Crossbars keep the two skids of a drone from spreading. Each end is held to a leg by a two-part clamp, and you design the half that receives the screws.

- Datum: where the two tube axes cross, in the clamp's parting plane; x runs along the crossbar, away from the leg, and z upward.
- The leg is 28.6 mm across, passes straight through, and leans 6.8° toward +x at the top.
- The crossbar is 19.05 mm across and ends 18 to 19 mm from the datum.
- The other half has screw holes, 4.5 mm across at their narrowest, at (26, 18.5), (24, -19) and (-23, 0). The halves must not touch before they grip.
- Neither tube may be drilled.
- Load: 125 N pulling the crossbar out, from a landing on one foot.
- Sun, water and grit.
- 600 a year, all alike for left and right.

Six hundred a year of a shape with two crossing tube seats is work for a mould. In PA6-GF30 the whole half opens toward its parting plane, with the ends of its shells leaning 2°, so no slides are needed. The web's 3 mm rim leans 2° too, which takes 0.1 mm off its outer face all round; a square rim would have no draft, and would scrape along the steel as the half comes out.

A shell 3 mm thick wraps each tube, about 60 mm along the leg and 40 mm along the crossbar. It stops 0.5 mm short of the middle plane, which leaves a gap for the screws to close. A 3 mm web fills the corners between the tubes and carries the screws close to both.

Three round bosses, 9.4 mm across at the web, take 4.2 mm thread-cutting screws in bores that start at 3.25 mm. This saves inserts and nuts. The grip alone holds the tubes, so neither needs a hole; it is to be tested at 125 N.

The part in build123d (millimetres):

```python
"""Tee back."""

import math
from functools import cache
from build123d import *

FRONT = -1
REAR = 1
X, Y, Z = Vector(1, 0, 0), Vector(0, 1, 0), Vector(0, 0, 1)
CUT = Mode.SUBTRACT
LEG_D = 28.575
HOOP_LEAN = 7
LEG_RAKE = {FRONT: 10.4, REAR: 16.8}
CROSSBAR_D = 19.05
CROSSBAR_GAP = 18
TEE_SCREWS = ((26, 18.5), (24, -19), (-23, 0))
TEE_HALF = 9.5
DRAFT = 1.5


def sin(angle):
    return math.sin(math.radians(angle))


def cos(angle):
    return math.cos(math.radians(angle))


def tan(angle):
    return math.tan(math.radians(angle))


def turn(point, angle):
    """A corner (u, v[, radius]) turned about the origin."""
    u, v, *radius = point
    return u * cos(angle) - v * sin(angle), u * sin(angle) + v * cos(angle), *radius


def facing(origin, z, x=None):
    return Plane(origin=origin, x_dir=x, z_dir=z).location


def outline(corners):
    """A sketch through corners (u, v) or (u, v, radius)."""
    twice_area = sum(a[0] * b[1] - a[1] * b[0] for a, b in zip(corners, [*corners[1:], corners[0]]))
    corners = corners if twice_area > 0 else corners[::-1]
    with BuildSketch(mode=Mode.PRIVATE) as sketch:
        Polygon(*(corner[:2] for corner in corners), align=None)
        for u, v, *radius in corners:
            if radius:
                fillet(sketch.vertices().sort_by_distance((u, v, 0))[0], radius[0])
    return sketch.sketch


def prism(axis, corners, start, end, mode=Mode.ADD):
    """Extrudes an outline along "x" (corners are y, z), "y" (x, z) or "z" (x, y)."""
    sketch = outline(corners) if isinstance(corners, list) else corners
    plane, along = {"x": (Plane.YZ, X), "y": (Plane.XZ, Y), "z": (Plane.XY, Z)}[axis]
    extrude(Pos(along * start) * plane.location * sketch, amount=abs(end - start), dir=along * math.copysign(1, end - start), mode=mode)


def drafted(axis, corners, start, end, angle=DRAFT, mode=Mode.ADD):
    """Like prism, narrowing from start to end."""
    plane, along = {"x": (Plane.YZ, X), "y": (Plane.XZ, Y), "z": (Plane.XY, Z)}[axis]
    face, along = (Pos(along * start) * plane.location * outline(corners)).face(), along * math.copysign(1, end - start)
    extrude(face if face.normal_at().dot(along) > 0 else -face, amount=abs(end - start), taper=angle, mode=mode)


def rod(start, along, d, length, mode=Mode.ADD, end_d=None):
    """A cylinder, or with end_d a cone."""
    with Locations(facing(start, along)):
        foot = (Align.CENTER, Align.CENTER, Align.MIN)
        Cone(d / 2, end_d / 2, length, align=foot, mode=mode) if end_d else Cylinder(d / 2, length, align=foot, mode=mode)


TEE_LEAN = math.degrees(math.asin(sin(HOOP_LEAN) * cos(sum(LEG_RAKE.values()) / 2)))


@cache
def make_tee(side):
    """Half of the clamp between leg and crossbar; the screws cut their thread in the half at -Y."""
    leg, seam, bore = Vector(sin(TEE_LEAN), 0, cos(TEE_LEAN)), side * 0.5, 4.5 if side > 0 else 3.25
    with BuildPart() as tee:
        rod(leg * -34, leg, LEG_D + 6, 68)
        rod((0, 0, 0), X, CROSSBAR_D + 6, 62)
        drafted("y", [turn(corner, -TEE_LEAN) for corner in ((-40, -30), (58, -30), (58, 30), (-40, 30))], seam, side * 20, 2, Mode.INTERSECT)
        drafted("y", [(-29, -7, 5), (0, -28), (28, -26, 5), (50, -8), (50, 8), (29, 26, 5), (4, 28), (-29, 7, 5)], seam, seam + side * 3, 2)
        for x, z in TEE_SCREWS:
            rod((x, seam, z), Y * side, 9.4, TEE_HALF - 0.5, end_d=9)
            rod((x, seam, z), Y * side, bore, TEE_HALF, CUT, end_d=bore + 0.35)
        rod(leg * -40, leg, LEG_D + 0.04, 80, CUT)
        add(Solid.make_cylinder(CROSSBAR_D / 2, 70, Plane.YZ).split(Plane(X * (CROSSBAR_GAP - 0.6), z_dir=(1, -side * tan(2), 0)), Keep.TOP), mode=CUT)
    return tee.part


result = make_tee(-1)
```
